- Propeller for a small freestyle quadcopter; turns anticlockwise seen from above. 4,000 a year.
- Diameter 63 mm.
- Sits on a flat motor face 9.4 mm across, the datum. A 1.5 mm stud rises 3 mm from it on the axis.
- Two M2 × 7 screws, 5 mm apart, hold it from above. They must reach 2.0 mm into the motor.
- Gives 3.5 N of thrust at 48,000 rpm and takes about 30 mN·m. Unloaded in a fast dive it can reach 55,000 rpm.
- Strikes branches, walls and gravel often, and should survive light ones.
- Outdoors, 0 to 35 °C.

Strikes and spin decide this part more than thrust does. Polycarbonate is tough enough for both, and injection moulding forms the twisted blades in one shot.

The hub is 5 mm high, which leaves 2 mm of a 7 mm screw for the motor. A 1.55 mm bore, 3.3 mm deep, centres it on the stud. The gate sits on the axis so the three blades fill alike, and its stub is trimmed into a dimple on top.

The blades are 2.2 mm thick at the root and thin to 1.05 mm from 18 mm radius outward. That is heavier than a racing blade but stiffer in a knock. The nose is round and the tail bevelled to 0.3 mm.

Each blade meets the hub in a 0.8 mm blend. I estimate 37 MPa there at 48,000 rpm. It grows with speed squared, to 49 MPa at 55,000, against a yield of 60, so a nicked blade should be replaced.

The part in build123d (millimetres):

```python
"""Propeller CCW."""

import math
from build123d import *

SEAT_D = 9.4
STUD_L = 3
PROP_PITCH = 5
PROP_D, BLADES, HUB_H, HUB_DRAFT, PROP_HOLE, PROP_BORE, BLADE_CAMBER = 63, 3, 5, 1, 2.2, 1.55, 0.03
BORE_DEPTH, DIMPLE_D, DIMPLE_DEPTH = STUD_L + 0.3, 2, 0.6  # the gate is trimmed into a dimple on the hub's top
TRAILING_EDGE, ROOT_BLEND = 0.3, 0.8
AEROFOIL = [(0, 0), (0.015, 0.42), (0.06, 0.78), (0.17, 0.98), (0.35, 1), (0.6, 1), (0.85, 0.95), (0.94, 0.62), (1, 0)]  # share of the chord, share of the swell
BLADE = [  # radius, leading edge's angle and height, trailing edge's angle and height, thickness
    (4.2, 56, 3.7, -44, 1.5, 2.2), (9, 43, 5.1, -22, 1, 1.25), (14, 34.5, 6, -14, 1, 1.1),
    (18, 25.5, 6, -12, 1, 1.05), (24, 14, 5.1, -12, 1.1, 1.05), (32, 1.8, 3.9, -13, 1.3, 1.05)]


def turned(x, y, angle, origin=(0, 0)):
    c, s = math.cos(math.radians(angle)), math.sin(math.radians(angle))
    return origin[0] + x * c - y * s, origin[1] + x * s + y * c


PROP_HOLES = [(PROP_PITCH / 2, 0), (-PROP_PITCH / 2, 0)]


def blade_line(row, hand):
    """The upright plane through a blade section's two edges, and the section's mean line in it."""
    radius, lead, lead_z, trail, trail_z, _ = row
    start, end = Vector(turned(radius, 0, hand * lead)), Vector(turned(radius, 0, hand * trail))
    chord, way = (end - start).length, (end - start).normalized()
    plane = Plane(start, way, way.cross(Vector(0, 0, 1)))
    return plane, [(chord * f, lead_z + (trail_z - lead_z) * f + 4 * BLADE_CAMBER * chord * f * (1 - f)) for f, _ in AEROFOIL]


hand = 1

with BuildPart() as blade:
    for row in BLADE:
        plane, mean = blade_line(row, hand)
        edges = [TRAILING_EDGE * f for f, _ in AEROFOIL]
        upright = [row[5] * math.hypot(1, (row[4] - row[2]) / mean[-1][0] + 4 * BLADE_CAMBER * (1 - 2 * f)) for f, _ in AEROFOIL]
        halves = [(edge + (full - edge) * swell) / 2 for edge, full, (_, swell) in zip(edges, upright, AEROFOIL)]
        with BuildSketch(plane):
            with BuildLine():
                back = Spline([(s, z + h) for (s, z), h in zip(mean, halves)])
                belly = Spline([(s, z - h) for (s, z), h in zip(mean, halves)])
                Line(back @ 1, belly @ 1)
            make_face()
    loft()
    Cylinder(PROP_D / 2, 4 * HUB_H, mode=Mode.INTERSECT)
with BuildPart() as propeller:
    Cone(SEAT_D / 2, SEAT_D / 2 - 2 * HUB_H * math.tan(math.radians(HUB_DRAFT)), 2 * HUB_H, rotation=(0, 0, 180), align=(Align.CENTER, Align.CENTER, Align.MIN))
    with PolarLocations(0, BLADES):
        add(blade.part)
    fillet(propeller.faces().filter_by(GeomType.CONE).edges().filter_by(GeomType.BSPLINE), ROOT_BLEND)
    with BuildSketch(Plane.XY.offset(HUB_H)):  # the blends run out over the hub's top
        Circle(SEAT_D / 2 + ROOT_BLEND)
    extrude(amount=HUB_H, mode=Mode.SUBTRACT)
    Cylinder(PROP_BORE / 2, BORE_DEPTH, align=(Align.CENTER, Align.CENTER, Align.MIN), mode=Mode.SUBTRACT)
    with Locations((0, 0, HUB_H)):
        Cone(0, DIMPLE_D / 2, DIMPLE_DEPTH, align=(Align.CENTER, Align.CENTER, Align.MAX), mode=Mode.SUBTRACT)
    with Locations(*PROP_HOLES):
        Hole(PROP_HOLE / 2)

result = propeller.part
```
